Plastic spring leaves and their saddles on our 1:10 truck turn on M3 screws. Between screw and plastic we want a bush that stands still while the plastic part turns on it.

The turning part is 8 mm wide; its hole can be made to suit, up to 6 mm. It sits between two plastic cheeks that the screw draws together, and that must end up 8.8 mm apart. The motion is slow, up to about 31° each way. The heaviest load is 190 N across the pin, on a hard landing. There is grit and some water, and nobody will oil it.

There are 12 on each truck, so 360 a year.

The screw must be tight, yet the plastic has to stay free. A sleeve 8.8 mm long solves both: the cheeks clamp on its ends, and the 8 mm part keeps 0.8 mm of side play.

Brass C360 is the choice because it turns quickly from bar, does not rust and runs against plastic without oil. A bare screw would rub its thread into the hole.

The bore is 3.1 mm, an easy fit on M3. With 5 mm outside, the wall is 0.95 mm, stiff enough to take the clamping, and the hole stays inside the 6 mm allowed. At 190 N the pressure is 190 / (5 x 8) = 4.8 MPa, low for printed plastic. Both outer edges have a 0.2 mm chamfer, so the bush slips in without scraping.

The model, in build123d:

```python
"""Rocker bush."""

from build123d import *

EDGE_BREAK = 0.2
BALL_LONG = 8.8
BUSH_D = 5
BUSH_BORE = 3.1
BUSH_LONG = BALL_LONG
X, Y, Z = Vector(1, 0, 0), Vector(0, 1, 0), Vector(0, 0, 1)
CUT = Mode.SUBTRACT
ACROSS = {"X": (Plane.YZ, X), "Y": (Plane.XZ, Y), "Z": (Plane.XY, Z)}


def pad(sketch, axis, start, end, mode=Mode.ADD):
    plane, way = ACROSS[axis]
    extrude(Pos(way * start) * plane.location * sketch, amount=end - start, dir=way, mode=mode)


def discs(d, *centres):
    with BuildSketch() as shape:
        with Locations(*(centres or [(0, 0)])):
            Circle(d / 2)
    return shape.sketch


def holes(d, axis, start, end, *centres):
    pad(discs(d, *centres), axis, start, end, CUT)


outside = BUSH_D
bore = BUSH_BORE
length = BUSH_LONG

with BuildPart() as part:
    pad(discs(outside), "Z", 0, length)
    chamfer(part.edges().filter_by(GeomType.CIRCLE), EDGE_BREAK)
    holes(bore, "Z", 0, length)

result = part.part
```
